- Pushes a scissor lift up; it slides out of a guide tube without turning.
- Datum: its lower end, which stands on the floor of a socket in the bronze lead nut. The socket is 48 mm in bore and 20 deep, and its floor has a 31 mm hole. Four countersunk M6 screws come in through its wall, 9 mm above the floor and 90 degrees apart, at 45 degrees to the eye's cross hole.
- A 36 mm screw comes up through the nut and reaches 187 mm into the ram when the lift is down.
- It slides through a bronze gland of 50 mm bore.
- At the top is an eye block, 40 mm wide, whose flat face is 262.4 mm from the datum. It has a central hole 20 mm across and 36 deep, and an 8 mm cross hole through its width, 14 mm from that face.
- Thrust 28 kN. The nut also tries to turn the ram with 81 N m, and briefly with 122 against a hard stop.
- Six a year.

The ram is a column with a screw inside it, so I turn it from C45 bar and drill it 38 mm for 196 mm, 9 mm deeper than the screw ever reaches. The rest stays solid.

Outside it is 49.9 mm, which slides in the gland with 0.1 mm of play. The lower end steps down to 47.95 mm for the nut's socket. That step is 21 mm long in a 20 mm socket, so the end face seats and the shoulder doesn't. Four M6 threads there tie the nut on. This is the weakest section under the thrust: 28,000 / 552 = 51 MPa between the holes.

At the top a 20 mm stub, 28 long, centres the eye while the shoulder round it takes the thrust. An 8 mm cross hole takes a spring pin against the torque, 122 / 0.020 = 6 kN at each side of the stub. The torque strains the stub harder than the thrust strains the tube: 122,000 / 1,028 = 119 MPa of shear beside that hole, where normalised C45 yields at about 175. The pin's hole is drilled in a jig from the upper shoulder, the four for the threads in one from the lower end face, since that is what seats in the nut.

The part in CadQuery (millimetres):

```python
"""Ram."""

import math
import cadquery as cq

ANGLE_LOW = 4  # slope of the scissor's arm in degrees: fully down
PIVOT_X, PIVOT_Z = 28, 360
EYE_AT = (890, -45)


def polar(r, angle, centre=(0, 0)):
    return centre[0] + r * math.cos(math.radians(angle)), centre[1] + r * math.sin(math.radians(angle))


def on_arm(along, across, angle):
    """x and z of a point of the inner arm."""
    return polar(across, angle + 90, polar(along, angle, (PIVOT_X, PIVOT_Z)))


TAIL = (400, 185)
JACK_SHORT = math.dist(TAIL, on_arm(*EYE_AT, ANGLE_LOW))
COVER_END = 147
NUT_L = 54
NUT_SOCKET = 20
NUT_SCREW_Z = 9
NUT_SCREWS = (45, 135, 225, 315)
SAFETY_L = 23
WEAR_GAP = 2
NUT_LOW = COVER_END + SAFETY_L + WEAR_GAP
RAM_D, RAM_BORE, RAM_DEPTH, RAM_SPIGOT, RAM_EYE_L, RAM_PIN_D, RAM_PIN_IN, RAM_STUB_D, RAM_STUB_L = 50, 38, 196, 48, 65, 8, 14, 20, 28
RAM_L = round(JACK_SHORT - RAM_EYE_L - NUT_LOW - NUT_L, 1)
LEAD = 0.5  # lead-in chamfer

ram = (
    cq.Workplane("XY")
    # spigot
    .circle((RAM_SPIGOT - 0.05) / 2)
    .extrude(NUT_SOCKET + 1)
    # body
    .faces(">Z")
    .workplane()
    .circle((RAM_D - 0.1) / 2)
    .extrude(RAM_L - NUT_SOCKET - 1)
    .faces(">Z")
    .edges()
    .chamfer(LEAD)
    # stub
    .faces(">Z")
    .workplane()
    .circle((RAM_STUB_D - 0.05) / 2)
    .extrude(RAM_STUB_L)
    .faces(">Z")
    .edges()
    .chamfer(LEAD)
    # bore
    .faces("<Z")
    .workplane()
    .hole(RAM_BORE, RAM_DEPTH)
    .faces("<Z")
    .edges()
    .chamfer(LEAD)
)

for angle in NUT_SCREWS:
    radial = cq.Plane(origin=(0, 0, NUT_SCREW_Z), xDir=(0, 0, 1), normal=(*polar(1, angle), 0))
    ram = ram.cut(cq.Workplane(radial).circle(6 / 2).extrude(RAM_D))

# the shoulder takes the thrust, this pin the screw's torque
pin_hole = cq.Workplane("YZ", origin=(-RAM_D, 0, RAM_L + RAM_PIN_IN)).circle(RAM_PIN_D / 2).extrude(2 * RAM_D)
ram = ram.cut(pin_hole)

result = ram
```
